- Ends the left rail (looking uphill) of a conveyor's incline at its lower hinge, and holds the bend roller's axle, which is the hinge pin.
- Datum: hinge axis; x uphill, z square to the belt, y inward from the rail's outer face.
- Rail: ends at x 80, 25 mm thick, top at z 107. M6 ports at y 19, z ±32, each with an 8 mm spring pin standing out 6 mm.
- Axle 15 mm; the roller's shim stands at y 10.
- The belt's edge runs at y 12.5, z 40 to 42, above and below.
- A 60 mm wheel holds the upper belt down from y 10 inward. At the steepest bend, 45 degrees, it reaches x 60, and its hood's edge lies at x 60, z 92. At the flattest, 25 degrees, it reaches x 46, and the hood's edge lies at x 38.
- A sheet cheek on the rail's inner face, z 46 to 104, steps in 5 mm at the rail's end to clear the wheel, and runs on to x 48. A second cheek moves with the wheel and laps the first one's end, at 25 degrees only from z 56 up.
- A hinge plate of 134 mm radius covers the block's outer face and the gap beside the wheel.
- Goods must not fall out over the rail's end.
- Load on the axle's end: 1.6 kN, square to the rail.
- Indoor use; 300 a year.

I mill this block from 6061 and powder coat it, as 300 of one hand would not pay for a casting die. The axle's bore, the pin seats and the joint face are masked: a coat 0.08 mm thick would close the bore by 0.16 mm, and the axle would not go in.

A web 10 mm thick carries the axle in a 15 mm bore and stays 2.5 mm outside the belt's edge. Its nose has a 39 mm radius. The flange against the rail is 10 mm thick and also ends at z ±39, so the belt passes 1 mm off it.

The axle's load acts 80 mm from the joint: 1.6 kN x 80 mm = 128 N m. The upper M6 screw, 71 mm from the flange's lower edge, takes 1.8 kN of that. Seats for the spring pins locate the block and carry the shear.

Above the belt, the side wall starts at z 45, which leaves 3 mm over the belt. It stops at x 70, 10 mm short of the wheel at the steepest bend. A 4 mm lip runs on to x 56 and covers that gap from above, over the hood's edge. At flatter bends the hood draws back from the lip, and at 25 degrees 18 mm stay open above. Toward the goods, the two sheet cheeks shut the gap at the steepest bend, down to 4 mm over the belt. At 25 degrees they leave a wedge open at x 48, from the belt at z 42 up to z 56: 14 mm. Small goods can lodge in there, but the hinge plate outside keeps them from falling out.

CAD program (build123d, mm):

```python
"""Knee knuckle near. x runs downhill here, against the brief's x: the rail ends at x = -80."""

import math
from build123d import *

RAIL_W = 25
RAIL_UP = 107
WEB = 10  # what stands beside the belt's edge
GROOVE_LO, GROOVE_HI = 39, 45  # the belt's edges run in a groove, above and below
PORT_U = 19
PORT_Z = 32
DOWEL_D = 8
DOWEL_SEAT = 6.5
INCLINE_RAIL = (-1750, -80)
BEARING = (15, 21.4, 35, 11)  # 6202: bore, over the inner ring, outside, width
FLANGE_T, CORNER_R = 10, 8.5  # flange against the rail; radius of the inside corners
LIP_L, LIP_T = 24, 4
SIDES = (-1, 1)  # below and above the hinge axis


def side(y):
    """A sketch plane in x and z; a negative amount extrudes it toward +y."""
    return Plane.XZ.offset(-y)


def span(x0, x1, y0, y1, radius=0, mode=Mode.ADD):
    """A rectangle by its edges, in the open sketch."""
    with Locations(((x0 + x1) / 2, (y0 + y1) / 2)):
        if radius:
            RectangleRounded(abs(x1 - x0), abs(y1 - y0), radius, mode=mode)
        else:
            Rectangle(abs(x1 - x0), abs(y1 - y0), mode=mode)


def outline(*points, mode=Mode.ADD):
    """A polygon in the open sketch."""
    area = sum(a[0] * b[1] - a[1] * b[0] for a, b in zip(points, points[1:] + points[:1]))
    Polygon(*(points if area > 0 else points[::-1]), align=None, mode=mode)


def corners(sketch, *spots):
    return [min(sketch.vertices(), key=lambda v: math.dist((v.X, v.Y), spot)) for spot in spots]


def block(x0, x1, y0, y1, z0, z1, mode=Mode.ADD):
    with Locations(((x0 + x1) / 2, (y0 + y1) / 2, (z0 + z1) / 2)):
        Box(abs(x1 - x0), abs(y1 - y0), abs(z1 - z0), mode=mode)


def round_x(spots, d, x0, x1, mode=Mode.SUBTRACT):
    """Holes (or bosses) along x at the (y, z) spots, in the open part."""
    with Locations(*[((x0 + x1) / 2, y, z) for y, z in spots]):
        Cylinder(d / 2, abs(x1 - x0), rotation=(0, 90, 0), mode=mode)


def round_y(spots, d, y0, y1, mode=Mode.SUBTRACT):
    with Locations(*[(x, (y0 + y1) / 2, z) for x, z in spots]):
        Cylinder(d / 2, abs(y1 - y0), rotation=(90, 0, 0), mode=mode)


AXIS = [(0, 0)]


def turned(*profile):
    """A body of revolution about z, from (diameter, z) corners."""
    with BuildPart() as body:
        with BuildSketch(Plane.XZ):
            outline(*[(d / 2, z) for d, z in profile])
        revolve(axis=Axis.Z)
    return body.part


RAIL_PORTS = [(PORT_U, s * PORT_Z) for s in SIDES]


def dowel_seats(end, way):
    """Drilled round the screw ports from the joint face at x = end, in the open part."""
    with Locations(*[Plane((end, u, z), z_dir=(way, 0, 0)) for u, z in RAIL_PORTS]):
        add(turned((0, 0), (DOWEL_D, 0), (DOWEL_D, DOWEL_SEAT), (0, DOWEL_SEAT + 0.3 * DOWEL_D)), mode=Mode.SUBTRACT)


def port_holes(end, way):
    """For the screws and spring pins, in the flange that stands at a rail's end."""
    round_x(RAIL_PORTS, 6.6, end, end + way * FLANGE_T)
    dowel_seats(end, way)


def knuckle_web(end):
    """From the incline rail's end at x = end to the nose that carries a bend roller's axle."""
    with BuildSketch() as web:
        Circle(GROOVE_LO)
        span(0, end, -GROOVE_LO, GROOVE_LO)
    return web.sketch


def knuckle_fittings(end):
    way = -math.copysign(1, end)
    block(end, end + way * FLANGE_T, 0, RAIL_W, -GROOVE_LO, GROOVE_LO)
    port_holes(end, way)
    round_y(AXIS, BEARING[0], 0, WEB)  # H7


KNEE_FACE = INCLINE_RAIL[1]

root = KNEE_FACE + FLANGE_T
with BuildPart() as body:
    with BuildSketch(side(0)) as web:
        add(knuckle_web(KNEE_FACE))
        span(KNEE_FACE, root, 0, RAIL_UP)
        fillet(corners(web, (root, GROOVE_LO)), CORNER_R)
    extrude(amount=-WEB)
    with BuildSketch(side(0)) as wall:  # closes the side wall, with a lip toward the hold-down wheel
        span(KNEE_FACE, root, GROOVE_HI, RAIL_UP)
        span(KNEE_FACE, KNEE_FACE + LIP_L, RAIL_UP - LIP_T, RAIL_UP)
        fillet(corners(wall, (root, RAIL_UP - LIP_T)), CORNER_R)
    extrude(amount=-RAIL_W)
    knuckle_fittings(KNEE_FACE)

result = body.part
```
